Three posts hold the plate that carries the probe needles above the iron base of a wafer prober. If a post gives, the needles lose contact, so stiffness matters more than strength.

Take the base's machined deck as datum. Each post is fixed in an M10 thread, 27 mm deep. Its top, 175 mm above the deck, supports the flat foot of a hollow levelling screw of 16 mm thread. An M6 screw comes down through that and reaches 13 mm into the post to clamp the two together.

The needles push up with as much as 100 N. One post stands 189 mm in front of them and two stand 312 mm behind, so the front one takes 100 × 312 / 501 = 62 N.

The rear two rise through 24 mm notches in an iron rim 57 mm high, which is in place before the posts are fitted. The air is dry nitrogen. We build 100 machines a year, which makes 300 posts.

Overdrive at the needles is only some hundredths of a millimetre, so the post must hardly stretch. A solid 20 mm bar does that easily: 62 N × 175 mm / (193,000 MPa × 314 mm²) is about 0.0002 mm. It also passes the 24 mm notches with 2 mm all round.

I turn it from bright 303 stainless bar, which needs no coating in the nitrogen. An 18 mm long M10 stud screws into the base. The thread ends in a relief, so the 20 mm shoulder seats squarely on the machined deck and sets the post upright.

The top 20 mm are necked to 16 mm, the size of the levelling screw that stands there. An M6 thread 16 mm deep takes the clamping screw's 13 mm.

The spanner flats, 17 mm across, lie 70 to 84 mm above the deck. Lower down, the 57 mm rim would keep a spanner off the rear posts.

The model, in FreeCAD:

```python
"""Carrier post."""

import FreeCAD as App
import Part
from FreeCAD import Vector

PITCH = {2: 0.4, 3: 0.5, 4: 0.7, 5: 0.8, 6: 1, 8: 1.25, 10: 1.5, 12: 1.75, 16: 2}
TAP_DRILL = {2: 1.6, 3: 2.5, 4: 3.3, 5: 4.2, 6: 5, 8: 6.8, 10: 8.5, 12: 10.2, 16: 14}
POST_STUD = (10, 18)
POST_FLATS = 17
POST_FLAT_ZS = (70, 84)
CARRIER_Z = 181
CARRIER_POST_D = 20
LEVEL_GAP = 6
LEVEL_D = 16


def tapped(shape, d, point, way, depth):
    """Blind threads; the tap drill goes three pitches deeper."""
    thread = Part.makeCylinder(d / 2, depth, point, way)
    drill = Part.makeCylinder(TAP_DRILL[d] / 2, depth + 3 * PITCH[d], point, way)
    return shape.cut(thread).cut(drill)


def turned(profile):
    """A profile of (radius, z) points, revolved about z."""
    points = [Vector(x, 0, z) for x, z in profile]
    face = Part.Face(Part.makePolygon(points + points[:1]))
    return face.revolve(Vector(0, 0, 0), Vector(0, 0, 1), 360)


def stud(d, length, pitch):
    """The profile of a turned thread below a shoulder at z = 0, with its chamfer and relief."""
    r, root = d / 2, round(d / 2 - 0.75 * pitch, 1)
    return [(0, -length), (root, -length), (r, r - root - length), (r, -2 * pitch), (root, -2 * pitch), (root, 0)]


def spanner_flats(shape, across, zs):
    for x in (across / 2, -across):
        shape = shape.cut(Part.makeBox(across / 2, 2 * across, zs[1] - zs[0], Vector(x, -across, zs[0])))
    return shape


high, r = CARRIER_Z - LEVEL_GAP, CARRIER_POST_D / 2
post = turned([*stud(*POST_STUD, PITCH[POST_STUD[0]]), (r, 0), (r, high - 25), (LEVEL_D / 2, high - 20), (LEVEL_D / 2, high), (0, high)])
post = tapped(post, 6, Vector(0, 0, high), Vector(0, 0, -1), 16)
post = spanner_flats(post, POST_FLATS, POST_FLAT_ZS)

result = post
Part.show(result)
```
